- Keeps loose wires in a motor's base away from the rotor turning just above.
- Datum: the base's flat deck, 84 mm across, and the motor's axis.
- Openings to close: two notches 19 mm wide, at 120° and 240°, from radius 25.6 mm to the deck's edge; also the gap from the deck to the stator's 90 mm bore.
- Must clear: a 42 mm tube in the middle; two pads at 0° and 180°, 22 mm wide, out to radius 31.5 mm; a connector housing of 6.1 mm (radial) x 12.2 mm at radius 30.5 mm, 120°; an M3 screw tip at radius 35 mm, 297°, level with the deck.
- Threads: M2.5 at radius 35 mm, at 60°, 180° and 275°.
- Above: the rotor at 2.5 mm, a circuit board at 3 mm.
- Wires, the thinnest 0.7 mm thick, may rub on its edges.
- 1,500 a year.

A flat plate is enough, as everything to be closed lies in one plane. DC01 sheet of 0.8 mm leaves 1.7 mm below the rotor, and with low button heads of 1.4 mm the screws still stay under both rotor and board.

The outline is laser cut, which suits the irregular opening and needs no tool at 1,500 a year. The plate is tumbled so that no edge chafes a wire, then zinc plated.

The outside is 89 mm. That bridges the gap round the deck and leaves 0.5 mm to the stator's bore, too little for a wire to pass. The middle opening follows tube and pads with 0.5 mm of play. A rectangular hole of 7.1 x 13.2 mm lets the connector housing through and closes the rest of its notch. Three holes of 2.9 mm take the screws, and one of 3.4 mm clears the M3 tip.

CAD program (build123d, mm):

```python
"""Encoder shield. It closes the deck's two notches and the gap round the deck, so that no lead reaches the rotor."""

from math import cos, radians, sin
from build123d import *

EDGE = 0.5
CLEAR = {2.5: 2.9, 3: 3.4, 4: 4.5}
PAD_D = 63
PAD_W = 22
POCKET_R = 35
HEADER_ANGLE = 120
EARTH_ANGLE = 297
TUBE_D = 42
SHIELD_D, SHIELD_T, SHIELD_PLAY, SHIELD_ANGLES = 89, 0.8, 0.5, (60, 180, 275)
ENCODER_PAIR = (6.1, 12.2, 5.6, 3, 4.5)
HEADER_R = 30.5
UP = (Align.CENTER, Align.CENTER, Align.MIN)


def polar(r, angle):
    return r * cos(radians(angle)), r * sin(radians(angle))


SHIELD_AT = [polar(POCKET_R, a) for a in SHIELD_ANGLES]
EARTH_AT = [polar(POCKET_R, EARTH_ANGLE)]

thick, wide, *_ = ENCODER_PAIR
with BuildPart() as shield:
    with BuildSketch():
        Circle(PAD_D / 2 + SHIELD_PLAY)
        Rectangle(SHIELD_D, PAD_W + 2 * SHIELD_PLAY, mode=Mode.INTERSECT)
        Circle(TUBE_D / 2 + SHIELD_PLAY)
        with Locations(Rot(0, 0, HEADER_ANGLE) * Pos(HEADER_R, 0)):
            RectangleRounded(thick + 2 * SHIELD_PLAY, wide + 2 * SHIELD_PLAY, EDGE)
        with Locations(*SHIELD_AT):
            Circle(CLEAR[2.5] / 2)
        with Locations(*EARTH_AT):  # for the earth screw's tip
            Circle(CLEAR[3] / 2)
    Cylinder(SHIELD_D / 2, SHIELD_T, align=UP)
    extrude(amount=SHIELD_T, mode=Mode.SUBTRACT)

result = shield.part
```
